- Screen for both ends of a 12 kV vacuum interrupter (75 kV impulse). It keeps the electric field and metal vapour away from the edge where the steel end cap is brazed to the ceramic tube.
- Datum: the end cap's flat inner face, on which the screen sits. Lengths run into the bottle.
- The ceramic starts at 13 mm and has a 76 mm bore. The braze runs round its end face on a circle of 82 mm.
- On the axis stands a 46 mm stem shoulder at one end and a 48 mm bellows at the other.
- At one end a getter ring, 51 x 57 x 0.3 mm, lies flat on the screen's inward side.
- A moving hood, 56 mm across, comes as near as 32 mm.
- It passes through the vacuum brazing furnace and then stays at about 0.0001 Pa for life. It carries no load.
- One design serves both ends: 9,000 a year.

The braze has to be hidden from the arc, so the screen is a cup whose wall reaches past it. The wall is 24 mm high and the ceramic starts at 13 mm, so they overlap by 11 mm. With 66 mm outside in a 76 mm bore, only a 5 mm slot leads to the braze.

The 50 mm hole clears the bellows by 1 mm all round and the stem's shoulder by 2 mm. Between the hole and the 3 mm inside bend lies a flat from 50 to 58 mm diameter, which seats the getter ring. The bend lies against the cap, at the cap's own potential, and so out of the field. The field gathers at the free rim, 24 mm into the bottle, so both edges of the rim are rounded to 0.5 mm, a full round on the 1 mm sheet: a square rim with only its burrs taken off is not enough at 75 kV.

Stainless steel 304 needs no plating; zinc would boil off in the furnace. The cup is 1 mm sheet, blanked, drawn, pierced and trimmed; a form tool then turns the rim to its full round. Its blank of about 100 mm is 1.5 times the cup's diameter, so one draw is enough, and 9,000 a year repay the tool. Tumbling takes off the burrs.

The part in OpenSCAD (millimetres):

```openscad
// End shield. Screens the brazed edge of the ceramic from the field and from metal vapour.
// z = 0 is the end cap's inner face; the bottle lies toward -z.

$fn = 192;

CAP_BEND = 3;
SCREEN_T = 1;
BELLOWS_D = 48;
END_SHIELD_R = 33;
END_SHIELD_H = 24;

function polar(centre, radius, angle) = centre + radius * [cos(angle), sin(angle)];

// The section of the bent sheet in (radius, z); CAP_BEND is its inside radius.
// The free rim is a full round, since the field gathers there.
module section() {
    outer_bend = CAP_BEND + SCREEN_T;
    centre = [END_SHIELD_R - outer_bend, -outer_bend];
    bore_r = BELLOWS_D / 2 + 1;
    rim_r = SCREEN_T / 2;
    rim_centre = [END_SHIELD_R - rim_r, rim_r - END_SHIELD_H];

    polygon(concat(
        [for (a = [180:5:360]) polar(rim_centre, rim_r, a)],
        [for (a = [0:5:90]) polar(centre, outer_bend, a)],
        [[bore_r, 0], [bore_r, -SCREEN_T]],
        [for (a = [90:-5:0]) polar(centre, CAP_BEND, a)]
    ));
}

rotate_extrude() section();
```
